When a spraying drone's arm is spread, a hand lever pulls it tight and locks it. Datum: the lever's pivot; x runs along the handle, y away from the arm.

- Pivot: 8 mm pin between fork faces 58.1 mm apart, with a thin spring washer at each end.
- Roller: 8 mm in diameter, 17.6 mm long, on a 4 mm pin, 36 mm long, at x 16, y −10. The arm's hook, 14 mm thick, pulls on it with up to 1.5 kN.
- Safety bolt: 6 mm in diameter, 28 mm long, along x at y −11, its nose at x 23 when locked. A 5.5 mm spring, 15 mm long, stands behind it. A 3 mm cross pin at x 47 lets a thumb draw it back 5.5 mm. Locked, the bolt's nose stands in an eye in the arm's keeper, a rib 14 mm thick that enters the lever beside the hook and ends at x 27.6.
- Closing takes about 5 N·m; no more than 50 N by hand.
- Gloves, mud, water. 2,000 a year.

For 5 N·m at no more than 50 N the hand must push at least 100 mm from the pivot. The handle is 130 mm long, which leaves room for a gloved hand: the palm pushes on the last 50 mm, and the hand may reach past the tip. The push then lies at 105 mm and takes 5 / 0.105 = 48 N.

I mill the lever from 6061-T6 bar in four set-ups on a three-axis mill (both flanks, the arm's side and the pivot's end), because the bores for pivot, roller and safety bolt must lie true to each other; it is then anodised. A 57 mm boss nearly fills the fork and keeps the lever square.

The body is 38 mm high at the pivot. An 18 mm slot lets the hook pass with 2 mm on each side and leaves two 10 mm cheeks for the roller's pin. The bearing pressure is 1,500 / (4 × 18) = 21 MPa.

Toward the tip the load fades, so the handle tapers to 15 mm high and 6 mm thick.

A lobe under the handle holds the safety bolt in a 6.1 mm bore, closed behind the spring. The ends of a cross slot are the bolt's stops.

The model, in FreeCAD:

```python
"""Latch lever. x along the handle, y away from the arm."""

import math

import FreeCAD as App
import Part
from FreeCAD import Vector

BOND = 0.05  # play of a pin that is bonded in
LEAD_IN = 0.4
MILLED_R = 6.5
LEVER_PIN_D = 8
ROLLER_AT = Vector(16, -10, 0)
ROLLER_PIN_D = 4
LEVER_L, LEVER_HUB, LEVER_H, LEVER_TIP, LEVER_BOSS, LEVER_SLOT = 130, 10, 38, 15, 57, 18
LEVER_TAPER = (30, 85)
LEVER_WEB = 6
LOBE_Y, LOBE_H, LOBE_FROM, LOBE_TO = -16, 14, 29, 70  # under the handle; it holds the safety bolt
SAFETY_D, SAFETY_Y, SAFETY_TIP, SAFETY_L, SAFETY_STROKE = 6, -11, 23, 28, 5.5
THUMB_X, THUMB_PIN = 47, (3, 32)
SAFETY_SPRING = (0.6, 5.5, 8, 20, 15)  # wire, outside, active coils, free and fitted length


def drill(shape, holes):
    """Cuts the holes (at, along, d, depth, ream) from the shape; a reamed hole has a lead-in."""
    cutters = []
    for at, along, d, depth, ream in holes:
        cutters.append(Part.makeCylinder(d / 2, depth, at, along))
        if ream:
            cutters.append(Part.makeCone(d / 2 + LEAD_IN, d / 2 - LEAD_IN, 2 * LEAD_IN, at, along))
    for cutter in cutters:
        shape = shape.cut(cutter)
    return shape


def outline(points, radii):
    """A closed polygon in XY; radii: one for each corner."""
    points = [Vector(x, y, 0) for x, y in points]
    corners = []
    for i, (point, radius) in enumerate(zip(points, radii)):
        back = (points[i - 1] - point).normalize()
        ahead = (points[(i + 1) % len(points)] - point).normalize()
        if radius:
            half = back.getAngle(ahead) / 2
            length = radius / math.tan(half)
            middle = (back + ahead).normalize() * (radius / math.sin(half) - radius)
            corners.append((point + back * length, point + middle, point + ahead * length))
        else:
            corners.append((point, None, point))
    edges = []
    for i, (first, middle, last) in enumerate(corners):
        edges.append(Part.LineSegment(corners[i - 1][2], first).toShape())
        if middle:
            edges.append(Part.Arc(first, middle, last).toShape())
    return Part.Face(Part.Wire(edges))


def extrude_both(face, way):
    """Extrudes the face by the vector to each side."""
    return face.translated(way * -1).extrude(way * 2)


LEVER_HOLES = [
    (Vector(0, 0, LEVER_BOSS / 2), Vector(0, 0, -1), LEVER_PIN_D + 0.05, LEVER_BOSS, True),
    (Vector(ROLLER_AT.x, ROLLER_AT.y, LEVER_H / 2), Vector(0, 0, -1), ROLLER_PIN_D + BOND, LEVER_H, True),
]
SAFETY_BORE = (Vector(LOBE_FROM, SAFETY_Y, 0), Vector(1, 0, 0), SAFETY_D + 0.1, SAFETY_TIP + SAFETY_L + SAFETY_SPRING[4] - LOBE_FROM, False)


def lever_fork():
    """The slot for roller, hook and keeper, seen from the arm."""
    half = LEVER_SLOT / 2
    return outline([(-25, -half), (LOBE_FROM, -half), (LOBE_FROM, half), (-25, half)], [0, 4.2, 4.2, 0])


def thumb_slot():
    """Its ends are the safety bolt's stops."""
    r = (THUMB_PIN[0] + 0.2) / 2
    middle = THUMB_X + SAFETY_STROKE / 2
    reach = (SAFETY_STROKE + THUMB_PIN[0]) / 2
    left, right = middle - reach + r, middle + reach - r
    low, high = SAFETY_Y - r, SAFETY_Y + r
    return Part.Face(Part.Wire([
        Part.LineSegment(Vector(left, low, 0), Vector(right, low, 0)).toShape(),
        Part.Arc(Vector(right, low, 0), Vector(right + r, SAFETY_Y, 0), Vector(right, high, 0)).toShape(),
        Part.LineSegment(Vector(right, high, 0), Vector(left, high, 0)).toShape(),
        Part.Arc(Vector(left, high, 0), Vector(left - r, SAFETY_Y, 0), Vector(left, low, 0)).toShape(),
    ]))


hub, (start, end), cheek = LEVER_HUB, LEVER_TAPER, LOBE_FROM + 4
plan = [(-hub, -hub), (ROLLER_AT.x - 2, LOBE_Y), (cheek, LOBE_Y), (cheek, 0), (LEVER_L, 0), (LEVER_L, LEVER_WEB), (end, LEVER_WEB), (start, hub), (-hub, hub)]
lobe = [(LOBE_FROM, LOBE_Y), (LOBE_TO, LOBE_Y), (LOBE_TO + 13, 0), (LOBE_TO + 22, 0), (LOBE_TO + 22, 3), (LOBE_FROM, 3)]
side = [(-20, LEVER_H / 2), (start, LEVER_H / 2), (end, LEVER_TIP / 2), (LEVER_L + 5, LEVER_TIP / 2)]
side += [(x, -z) for x, z in side[::-1]]

part = extrude_both(outline(plan, [hub - 0.2, 8, 0, MILLED_R, 2, 2, 0, 0, hub - 0.2]), Vector(0, 0, LEVER_H / 2))
side_face = outline(side, [0] * len(side)).rotated(Vector(0, 0, 0), Vector(1, 0, 0), 90)
part = part.common(extrude_both(side_face, Vector(0, 30, 0)))
part = part.fuse(extrude_both(outline(lobe, [0, 4, 12, 0, 0, 0]), Vector(0, 0, LOBE_H / 2))).removeSplitter()
part = part.fuse(Part.makeCylinder(8, LEVER_BOSS, Vector(0, 0, -LEVER_BOSS / 2))).removeSplitter()
fork = lever_fork().rotated(Vector(0, 0, 0), Vector(1, 0, 0), 90).translated(Vector(0, LEVER_WEB, 0))
part = part.cut(fork.extrude(Vector(0, -30, 0)))
part = part.cut(extrude_both(thumb_slot(), Vector(0, 0, LOBE_H)))
part = drill(part, [*LEVER_HOLES, SAFETY_BORE])

result = part.removeSplitter()
Part.show(result)
```
